The upper frame of a levelling deck turns on one pin at its front end. This part joins the frame's two side plates there and houses the bearings.

- Datum: the middle of the hinge, along its axis.
- Side plates: 25 mm thick, from 108 to 133 mm each side, welded to this part. Their edges lie at least 50 mm from the axis.
- Fork of the lower frame: inner faces at 140 mm each side. This part swings between them.
- Pin: 40 mm across, right through.
- Bearings: dry bushes, 40 x 44 x 50 mm, one at each end.
- Load: up to 90 kN on one bush; slow swings through 30°.
- Mud and water outside. 120 a year.

I turn this from S355 hollow bar, which welds well to the side plates and saves drilling 278 mm of solid.

The length leaves 1 mm to the fork on each side, so the ends can guide the frame sideways. Near each end a 44 mm seat, 50 deep, takes a bush. Bush pressure is then 90 kN / (40 x 50) = 45 MPa. Between the seats the bore is 42 mm and clears the pin.

The outside is 75 mm, which leaves 15.5 mm of wall round each bush for the weld to heat without collapsing the seat, and 12 mm or more of side plate outside it. Welding still moves the seats, so they are left small and reamed in line afterwards. The tube stays 75 mm right to its ends. Nothing sits on them here, and ends turned to 74 mm over the last 10 mm would start 4 mm inside the side plates, where they would open the gap under the outer welds by 0.5 mm.

Bushes flush with the ends would lie open to the mud in the 1 mm gaps at the fork. So each end has a counterbore of 47 mm for a lip seal 40 x 47 x 4, its lip outward, and the bush sits behind it, from 5 to 55 mm in. The counterbore is 5 mm deep: its first millimetre is a lead-in, and keeps the seal clear of the fork, on which the ends rub. It is cut after the seats are reamed, on a pilot in them, so that the weld can't move it.

The part in OpenSCAD (millimetres):

```openscad
// Pitch hinge tube.

$fn = 96;

PITCH_HINGE_L = 278;
HINGE_TUBE_D = 75;
HINGE_TUBE_BORE = 42;
SEAL_D = 47;  // counterbore for a lip seal 40 x 47 x 4, which lies 1 mm inside the end
SEAL_DEPTH = 5;
BUSH_D = 44;
BUSH_L = 50;

function both_ends(half) =
    concat(half, [for (i = [len(half) - 1 : -1 : 0]) [half[i][0], -half[i][1]]]);

// A piece of revolution about z, from corners (r, z).
module turned(profile) {
    rotate_extrude() polygon(profile);
}

// One end of a turned collar, with a lead-in outside and inside.
function collar_outside(d, z, edge = 1) = [[d / 2, z - edge], [d / 2 - edge, z]];
function collar_inside(bore, z, edge = 1) = [[bore / 2 + edge, z], [bore / 2, z - edge]];

function hinge_tube_end(length) =
    let (floor_z = length / 2 - SEAL_DEPTH)  // of the counterbore; the bush starts here
    concat(
        collar_outside(HINGE_TUBE_D, length / 2),
        collar_inside(SEAL_D, length / 2),
        [[SEAL_D / 2, floor_z]],
        collar_inside(BUSH_D, floor_z, 0.5),
        [[BUSH_D / 2, floor_z - BUSH_L], [HINGE_TUBE_BORE / 2, floor_z - BUSH_L]]
    );

turned(both_ends(hinge_tube_end(PITCH_HINGE_L)));
```
